This is the lower half of a drone's hollow arm. x runs from the aircraft's centre, z up from the arm's axis.

- Root, x = 108 to 123: fits round a 51.7 mm sleeve and ends flush with a 54 mm collar. Eight radial M2.5 screws at x = 118, every 45 degrees from straight down.
- Upper half: meets it at z = 0, 64 mm wide from x = 185 to 424; the joint is permanent.
- Tip housing: 68 mm wide, underside at z = -21; its tongue enters from x = 456 to 446.5.
- Two 3.5 mm carbon rods, x = 110 to 420, at y = ±20.7, z = -10.1, stiffen the arm and must work with the shell in cold and damp.
- A speed controller, 69 x 35 mm with ears 39.5 mm either side of x = 367.5, comes out downward. Its frame is held by 2.9 mm tapping screws at x = 317 and 418.
- Thrust: 33 N upward at x = 495.
- 400 a year.

Four hundred a year justify a mould, and PA6-GF30 gives a stiff shell with a 1.1 mm wall. The flanks draft by about 2 degrees from the seam. At the root, thrust bends the closed tube with 33 N x 0.372 m = 12.3 N m. A 54 mm ring of that wall has a section modulus of 2,370 mm³, so the stress is about 5 MPa away from the screw holes.

A lip rises 3 mm above the seam from x = 187 to 422, and the upper half is bonded over it. One rib carries each rod up to x = 382. Over the last 36 mm two ribs cradle it, because nylon moves against carbon with cold and damp, and the bond's end is sheared most.

The shell is moulded closed. An 88 x 36 mm hatch is then routed between the cradles, which lets the controller and its ears through. Three of the root holes are drilled in a jig; the two on the seam are moulded, half in each shell.

The part in CadQuery (millimetres):

```python
"""Lower arm shell."""

import math
import cadquery as cq


def turned_by(angle, x, y):
    c, s = math.cos(math.radians(angle)), math.sin(math.radians(angle))
    return (x * c - y * s, x * s + y * c)


CLEAR = {2: 2.2, 2.2: 2.5, 2.5: 2.8, 2.9: 3.3, 3: 3.4, 4: 4.5}
PILOT = {2.2: 1.7, 2.9: 2.3}  # for thread-forming screws
FINE_BOND = 0.1
HUB_FACE = 98
SOCKET_FLANGE_T = 8
ROOT_D, ROOT_WALL, COLLAR_T, SLEEVE_END, ROOT_SCREW_Z = 54, 1.1, 2, 17, 12
SPIGOT_X = HUB_FACE + SOCKET_FLANGE_T
ROOT_SCREWS = 8
ROOT_ANGLES = [360 * k / ROOT_SCREWS for k in range(ROOT_SCREWS)]
ARM_WALL = ROOT_WALL
LIP_H = 3
ARM_START, ARM_ROUND, RAMP_END, ARM_END = SPIGOT_X + COLLAR_T, 128, 446, 456
ARM_HALF = 32
ARM_FLANK = [(ARM_HALF - 0.15, -4), (ARM_HALF, 0), (ARM_HALF - 0.2, 6)]  # with draft from the halves' seam
ARM_ROWS = [(185, [(14, -26), *ARM_FLANK, (13, 28)]), (424, [(16, -22), *ARM_FLANK, (13, 25.5)])]  # corners of one side, from below
ARM_EDGE_R = 6
SPAR_D, SPAR_L, SPAR_START, SPAR_R, SPAR_ANGLES, SPAR_RIB = 3.5, 310, 110, 23, (62, -26), (1, 1.3)
CRADLE_L, CRADLE_GAP, CRADLE_HALF, CRADLE_RIB = 36, 2, 1.7, (1.3, 1.5)  # two ribs cradle a spar's outer end, where cold and damp shear its bond most
SPARS = [(side * y, z) for y, z in (turned_by(a, SPAR_R, 0) for a in SPAR_ANGLES) for side in (1, -1)]  # y and z; the upper pair first
TIP_HALF, TIP_TOP, TIP_BOTTOM, TIP_TOP_R, TIP_BOTTOM_R = 34, 8.5, -21, 3, 8
ESC_X = 367.5
ESC_SIZE = (69, 35, 18)
ESC_EAR = 39.5
HATCH = (2 * ESC_EAR + 9, ESC_SIZE[1] + 1, 4.2)  # for the speed controller
FRAME_SCREWS = (317, 418)


def faceted(side):
    """One side's rounded corners, as (y, z, radius, first angle, last angle), from its sharp ones."""
    line, arcs = [(0, side[0][1]), *side, (0, side[-1][1])], []
    for before, here, after in zip(line, line[1:], line[2:]):
        first, last = (math.degrees(math.atan2(b[1] - a[1], b[0] - a[0])) - 90 for a, b in ((before, here), (here, after)))
        inward = turned_by((first + last) / 2, -ARM_EDGE_R / math.cos(math.radians(last - first) / 2), 0)
        arcs.append((here[0] + inward[0], here[1] + inward[1], ARM_EDGE_R, first, last))
    return arcs


ROUND_SIDE = [(0, 0, ROOT_D / 2, a - 3, a + 3) for a in (-62, -12, 0, 14, 64)]
TIP_SIDE = [*[(TIP_HALF - TIP_BOTTOM_R, TIP_BOTTOM + TIP_BOTTOM_R, TIP_BOTTOM_R, a, a + 24) for a in (-90, -25)], (TIP_HALF + 0.25 - ARM_EDGE_R, 0, ARM_EDGE_R, -1, 2),
            *[(TIP_HALF - TIP_TOP_R, TIP_TOP - TIP_TOP_R, TIP_TOP_R, a, a + 24) for a in (2, 66)]]


def arm_section(x, side, wall=0):
    """The arm's outline at x, wall further in: rounded corners, and flats or arcs between them."""
    arcs = side + [(-y, z, r, 180 - last, 180 - first) for y, z, r, first, last in reversed(side)]
    on = lambda arc, angle: cq.Vector(x, *(c + d for c, d in zip(arc, turned_by(angle, arc[2] - wall, 0))))
    edges = []
    for arc, following in zip(arcs, arcs[1:] + arcs[:1]):
        first, last = arc[3:]
        edges.append(cq.Edge.makeThreePointArc(on(arc, first), on(arc, (first + last) / 2), on(arc, last)))
        if math.dist(arc[:2], following[:2]) < 0.001:
            edges.append(cq.Edge.makeThreePointArc(on(arc, last), on(arc, last + (following[3] - last) % 360 / 2), on(following, following[3])))
        else:
            edges.append(cq.Edge.makeLine(on(arc, last), on(following, following[3])))
    return cq.Wire.assembleEdges(edges)


def arm_body(wall=0, root=True):
    """The arm, wall further in, with or without its round root."""
    starts = (ARM_START, ARM_ROUND) if root else (ARM_ROUND,)
    rows = [*[(x, ROUND_SIDE) for x in starts], *[(x, faceted(side)) for x, side in ARM_ROWS], (RAMP_END, TIP_SIDE), (ARM_END, TIP_SIDE)]
    return cq.Workplane(obj=cq.Solid.makeLoft([arm_section(x, side, wall) for x, side in rows], True))


def half_shell():
    """The arm's wall below the seam, with the root's screw holes."""
    upper = cq.Workplane("XY").box(1000, 200, 100, centered=(True, True, False))
    root = (
        cq.Workplane(cq.Plane(origin=(ARM_START, 0, 0), xDir=(0, 0, 1), normal=(1, 0, 0)))
        .circle(ROOT_D / 2)
        .circle(ROOT_D / 2 - ARM_WALL)
        .extrude(ARM_ROUND - ARM_START)
        .cut(upper)
    )
    # each drill goes right across the root, through two opposite holes
    drill = (
        cq.Workplane(cq.Plane(origin=(SPIGOT_X + ROOT_SCREW_Z, 0, -ROOT_D / 2 - 3), xDir=(0, 1, 0), normal=(0, 0, 1)))
        .circle(CLEAR[2.5] / 2)
        .extrude(ROOT_D + 6)
    )
    for a in ROOT_ANGLES[:ROOT_SCREWS // 2]:
        root = root.cut(drill.rotate((0, 0, 0), (1, 0, 0), a))
    return arm_body(root=False).cut(arm_body(ARM_WALL, root=False)).cut(upper).union(root)


def spar_ribs(spars):
    """Ribs from the wall to a pair of spars, which are bonded along their edges."""
    cradle = SPAR_START + SPAR_L - CRADLE_L
    runs = [(SPIGOT_X + SLEEVE_END + 2, cradle - CRADLE_GAP, SPAR_RIB, [0]), (cradle, cradle + CRADLE_L, CRADLE_RIB, [-CRADLE_HALF, CRADLE_HALF])]
    ribs = cq.Workplane("YZ")
    for start, end, (edge, root), asides in runs:
        profile = (
            cq.Sketch()
            .push([(y + aside, z) for y, z in spars for aside in asides])
            .polygon([(-root / 2, -9), (root / 2, -9), (edge / 2, 0), (-edge / 2, 0), (-root / 2, -9)])
            .reset()
            .push(spars)
            .circle(SPAR_D / 2 + FINE_BOND, mode="s")
            .reset()
        )
        ribs = ribs.add(cq.Workplane("YZ", origin=(start, 0, 0)).placeSketch(profile).extrude(end - start).solids())
    return ribs.combine()


inside = ARM_HALF - ARM_WALL
lip = [(inside + 0.4, -8), (inside + 0.4, 0), (inside - FINE_BOND, 0), (inside - 2 * FINE_BOND, LIP_H), (inside - 1.05, LIP_H), (inside - 1.25, -8)]

# lips that the upper half is bonded over
shell = (
    cq.Workplane("YZ", origin=(ARM_ROWS[0][0] + 2, 0, 0))
    .polyline(lip)
    .close()
    .extrude(ARM_ROWS[1][0] - ARM_ROWS[0][0] - 4)
)
shell = shell.union(shell.mirror("XZ", (0, 0, 0)))
for x in FRAME_SCREWS:
    shell = shell.union(cq.Workplane(obj=cq.Solid.makeCone(3, 2.8, 12, cq.Vector(x, 0, -27))))
shell = shell.union(spar_ribs(SPARS[2:]))
shell = shell.intersect(arm_body(ARM_WALL / 2))
shell = shell.union(half_shell())

pilots = (
    cq.Workplane("XY", origin=(0, 0, -15))
    .pushPoints([(x, 0) for x in FRAME_SCREWS])
    .circle(PILOT[2.9] / 2 + 0.05)
    .extrude(-15)
)
hatch = (
    cq.Workplane("XY", origin=(ESC_X, 0, -12))
    .rect(HATCH[0], HATCH[1])
    .extrude(-20)
    .edges("|Z")
    .fillet(HATCH[2])
)

result = shell.cut(pilots).cut(hatch)
```
